The rotor cap joins the magnet ring, shaft and propeller of a drone's outrunner motor. Heights are above the top of the pod that carries the motor; the faces that the motor is screwed to lie 1.5 mm lower.

- Magnet ring: 88 mm outside, 85 bore, top at 30. The magnets inside it, 82 mm across their bore, end at 27.5.
- Shaft: 12 mm, with a 15 mm head, 2 high, that ends flush with the cap's top at 34.
- Upper bearing: top at 26. The cap may touch only its inner ring, within 15 mm across. The bearing's housing, 32 mm across, also ends at 26.
- Windings: from 62 to 79 mm across, top at 30. Their steel core, from 56 to 81 mm across, stands still and ends at 27.5.
- Propeller hub: four M3 screws on a 31 mm circle, reaching 6 mm down.
- It passes on 147 N of thrust and 5 N m at 4,400 rpm.
- The coils need air drawn from below, yet no spray may fall in from above.

2,000 a year.

It must run true, so bore, spigot and seats are turned in 6061-T6 from one bar. The air channels and winding groove are then milled underneath.

The top is closed against spray. Cooling therefore comes from below: twelve radial channels, 9 mm wide and 3.5 deep, leave vanes that throw air outward as the cap spins and draw more up through the motor. Over the channels 2.5 mm of metal remains.

A groove from 61 to 81 mm across is cut up to height 30.8, which clears the windings by 0.8 mm. A 2 mm spigot centres the magnet ring, and the cap's rim lies on the ring's top.

In the middle, a 15 mm boss comes down to the bearing's inner ring, while the rest stays 2 mm clear of the housing. The shaft's head sits in a counterbore, so thrust pulls on the head and not on the fit alone. The centre is 6 mm thick, which gives the M3 screws two diameters of thread.

The part in CadQuery (millimetres):

```python
"""Rotor cap."""

import cadquery as cq

MOTOR_D, MOTOR_H, MOTOR_TOP_D = 88, 34, 81
STEM_TOP = 26
BEARING_BORE = 12
RING_TOP = 30
RING_BORE = 85
CAP_SPIGOT, CAP_WEB, CAP_BOSS_D, CAP_RIM_D = 2, 2.5, 40, 81
CHANNELS, CHANNEL_W, VANE_D, COIL_ROOM = 12, 9, 61, 30.8
SHAFT_HEAD_D = 15
SHAFT_HEAD_H = 2
HUB_PCD = 31

CAP_UNDER = RING_TOP - CAP_SPIGOT
CAP_OUTSIDE = [(MOTOR_TOP_D / 2, MOTOR_H), (MOTOR_D / 2, RING_TOP + 1), (MOTOR_D / 2, RING_TOP), (RING_BORE / 2 - 0.02, RING_TOP), (RING_BORE / 2 - 0.02, CAP_UNDER + 0.3), (RING_BORE / 2 - 0.32, CAP_UNDER),
               (SHAFT_HEAD_D / 2, CAP_UNDER), (SHAFT_HEAD_D / 2, STEM_TOP)]
CAP_INSIDE = [(SHAFT_HEAD_D / 2 + 0.1, MOTOR_H), (SHAFT_HEAD_D / 2 + 0.1, MOTOR_H - SHAFT_HEAD_H), (BEARING_BORE / 2, MOTOR_H - SHAFT_HEAD_H), (BEARING_BORE / 2, STEM_TOP)]

cap = (
    cq.Workplane("XZ")
    .polyline(CAP_OUTSIDE + CAP_INSIDE[::-1])
    .close()
    .revolve(360, (0, 0, 0), (0, 1, 0))
)

# room for the windings
coil_room = (
    cq.Workplane("XY", origin=(0, 0, CAP_UNDER))
    .circle(CAP_RIM_D / 2)
    .circle(VANE_D / 2)
    .extrude(COIL_ROOM - CAP_UNDER)
)

air_channels = (
    cq.Workplane("XY", origin=(0, 0, CAP_UNDER))
    .polarArray((CAP_BOSS_D + CAP_RIM_D - 1) / 4, 0, 360, CHANNELS)
    .slot2D((CAP_RIM_D - 1 - CAP_BOSS_D) / 2, CHANNEL_W)
    .extrude(MOTOR_H - CAP_WEB - CAP_UNDER)
)

result = (
    cap.cut(coil_room)
    .cut(air_channels)
    .copyWorkplane(cq.Workplane("XY", origin=(0, 0, MOTOR_H)))
    .polarArray(HUB_PCD / 2, 45, 360, 4)
    .hole(3)  # M3
)
```
